A thumb-turned code wheel for a pocket lock, used in rain; each lock has four, so 800,000 are needed a year. Sizes are from the wheel's axis and its upper face.

- It turns a sleeve 6.8 mm in diameter through five equally spaced keys. These are 0.95 mm wide, reach 4.2 mm radius and 1.6 mm below the upper face, and taper to 0.19 mm at their lower ends over the last 0.55 mm. With any place at the front, one key points straight to the left or right.
- The keys lift out upwards to change the code, and may come back up to 9° astray in any of ten positions.
- The wheel shows through a window 10.5 mm wide and 4.3 mm high, which also holds it endways. The window's face is 6 mm from the axis; the thumb needs about 1 mm of rim.
- A sprung V, 3.8 mm wide with flanks at 32° to the rim, presses from behind, 18° off the straight back, to give ten clicks.
- Each place needs a mark at the front, with zero distinct.
- Room behind ends at 8 mm radius.

The loads are light, so this is an ABS moulding, drawn along its axis; every notch and groove opens to a face.

The 14 mm diameter puts the rim 1 mm outside the window. A width of 3.9 mm leaves 0.2 mm a side in it. The bore is 7.04 mm, a running fit on the sleeve.

Ten notches with 32° flanks match the sprung V, and their roots are rounded. They sit half a step away from the marks, so each mark has a plain land. The marks are ticks open to the upper face, with a longer and wider one for zero.

Ten grooves, 2 mm deep, take the five keys at any digit. Each is 1.19 mm wide and flares to 1.95 mm at the mouth. A tapered key can then enter from 0.975 − 0.095 = 0.88 mm off centre, which is 12° at 4.2 mm radius and covers the 9° stray.

The part in FreeCAD (millimetres):

```python
"""Dial. Z = 0 is the lower face, and the upper face lies at Z = DIAL_W; the front is toward -Y, with zero there."""

import FreeCAD as App
import Part
from FreeCAD import Vector
from math import cos, radians, sin, tan

PLAY = 0.12  # a side, in running fits
RIB_DRAFT = 0.6
DIAL_D = 14
DIAL_W = 3.9
DIGITS = 10
NOTCH_DEPTH, NOTCH_SLOPE, NOTCH_ROOT = 0.55, 32, 0.6
NOTCH_R, STEP = DIAL_D / 2 - NOTCH_DEPTH, 360 / DIGITS
TICK_W, TICK_L, ZERO_L = 0.5, 2.2, 3.3
SLEEVE_D = 6.8
KEY_W = 0.95
KEY_L = 1.6
KEY_R = 4.2
KEY_LEAD, LEAD_L = 0.38, 0.55  # keys are pointed and grooves flared: they mesh from 12 degrees off, and a lifted sleeve strays 9


def polar(shape, start, count):
    """Copies of a shape about the Z axis, one STEP apart."""
    return [
        shape.rotated(Vector(0, 0, 0), Vector(0, 0, 1), start + i * STEP)
        for i in range(count)
    ]


spread = 1 / tan(radians(NOTCH_SLOPE))


def notch_wire(z):
    """Outline of the notch at height z; the draft widens it upward."""
    slope = radians(NOTCH_SLOPE)
    root = NOTCH_ROOT + z * tan(radians(RIB_DRAFT))
    centre = NOTCH_R + NOTCH_ROOT / cos(slope)
    x, y = centre - root * cos(slope), root * sin(slope)
    x_end = NOTCH_R + 1
    y_end = y + (x_end - x) * spread
    a, b = Vector(x_end, -y_end, z), Vector(x, -y, z)
    c, d = Vector(x, y, z), Vector(x_end, y_end, z)
    return Part.Wire([
        Part.LineSegment(a, b).toShape(),
        Part.Arc(b, Vector(centre - root, 0, z), c).toShape(),
        Part.LineSegment(c, d).toShape(),
        Part.LineSegment(d, a).toShape(),
    ])


notch = Part.makeLoft([notch_wire(0), notch_wire(DIAL_W)], True, True)
dial = Part.makeCone(DIAL_D / 2, DIAL_D / 2 - DIAL_W * tan(radians(RIB_DRAFT)), DIAL_W)
dial = dial.cut(polar(notch, 0, DIGITS))

bore = SLEEVE_D / 2 + PLAY
dial = dial.cut(Part.makeCone(bore, bore + 0.04, DIAL_W))

# flared grooves for the sleeve's keys
half, floor = KEY_W / 2 + PLAY, -KEY_L - 0.4
outline = [
    (half, floor), (half, -LEAD_L), (half + KEY_LEAD, 0),
    (-half - KEY_LEAD, 0), (-half, -LEAD_L), (-half, floor),
    (half, floor),
]
groove = Part.Face(
    Part.makePolygon([Vector(KEY_R + 0.2, y, DIAL_W + z) for y, z in outline])
).extrude(Vector(-1.2, 0, 0))
dial = dial.cut(polar(groove, 0, DIGITS))

tick = Part.makeCylinder(TICK_W / 2, TICK_L, Vector(DIAL_D / 2, 0, DIAL_W - TICK_L))
dial = dial.cut(polar(tick, STEP - 90, DIGITS - 1))
# the tick for zero is longer and wider
dial = dial.cut(
    Part.makeCylinder(TICK_W, ZERO_L, Vector(0, -DIAL_D / 2 - TICK_W / 2, DIAL_W - ZERO_L))
)

result = dial.removeSplitter()
Part.show(result)
```
